- With the side plate of a rear swing arm, it forms a fork for the damper's lower eye.
- Datum: the eye's centre, on the plate's outer face. The plate is 10 mm aluminium.
- The eye's sleeves are 16 mm wide, and the eye itself is 26 mm across. It turns on an M8 bolt square to the plate.
- The spring seat, 56 mm across, begins 26 mm from the eye's centre along the damper.
- The damper tilts about 10 degrees against the plate over its travel.
- At full stroke it pushes with 4.8 kN along its own line, which plate and lug share.
- Road dirt and water.
- 200 a year, two in each vehicle.

A fork's second side needs a wall out beyond the eye and a foot to stand on. An angle has both, so the lug is a 36 mm length sawn from extruded 6061 angle, 10 mm thick, with its legs trimmed to 39 and 21 mm. The long leg is milled down to 5 mm, which is enough at the bolt's hole. The short leg is welded to the plate and holds the wall 16 mm off it.

The foot stands below the eye, 16 mm from its centre, and so clears the eye's 13 mm radius by 3 mm. The other three sides stay open for fitting the damper. At 10 degrees of tilt, the spring seat still passes the lug's end with more than 3.5 mm to spare.

Half of the load presses on the hole with 2,400 / (8 x 5) = 60 MPa. It also tries to twist the single foot. If that were as thin as the wall, its middle would lie 18.5 mm from the bolt: 2,400 x 18.5 = 44,400 N mm. In a section of 36 x 5 mm that would make about 160 MPa of shear, and beside a weld 6061 yields at about 100 MPa, even when it is aged afterwards. The bolt clamps wall, sleeves and plate together, which helps against that, but its grip is too uncertain to make up the difference.

So the foot is 10 mm thick, and the added 5 mm lie on the side away from the eye. Its middle is 21 mm from the bolt, and 2,400 x 21 = 50,400 N mm in a section of 36 x 10 mm makes about 50 MPa. The weld must go through the foot's full thickness, and it still wants a load test. The 8.2 mm hole is drilled after welding, in line with the plate's.

CAD program (CadQuery, mm):

```python
"""Damper lug. An angle, welded on the swing plate by its short leg: with the plate, a clevis for the damper's lower eye. x along the damper, z out of the plate."""

import cadquery as cq

EYE_WIDTH = 16
EYE_HAT = (8.2, 12, 7.1, 20, 0.9)
CHEEK = 5
LUG = (36, 16, 13)
LUG_FOOT = 10                                       # twice the wall, since the damper's push twists it

LUG_SECTION = ((-LUG[1] - LUG_FOOT, 0), (-LUG[1], 0), (-LUG[1], EYE_WIDTH), (LUG[2], EYE_WIDTH), (LUG[2], EYE_WIDTH + CHEEK), (-LUG[1] - LUG_FOOT, EYE_WIDTH + CHEEK))

bore = cq.Workplane("XY", origin=(0, 0, EYE_WIDTH)).circle(EYE_HAT[0] / 2).extrude(CHEEK)

result = cq.Workplane("YZ").polyline(LUG_SECTION).close().extrude(LUG[0] / 2, both=True).cut(bore)
```
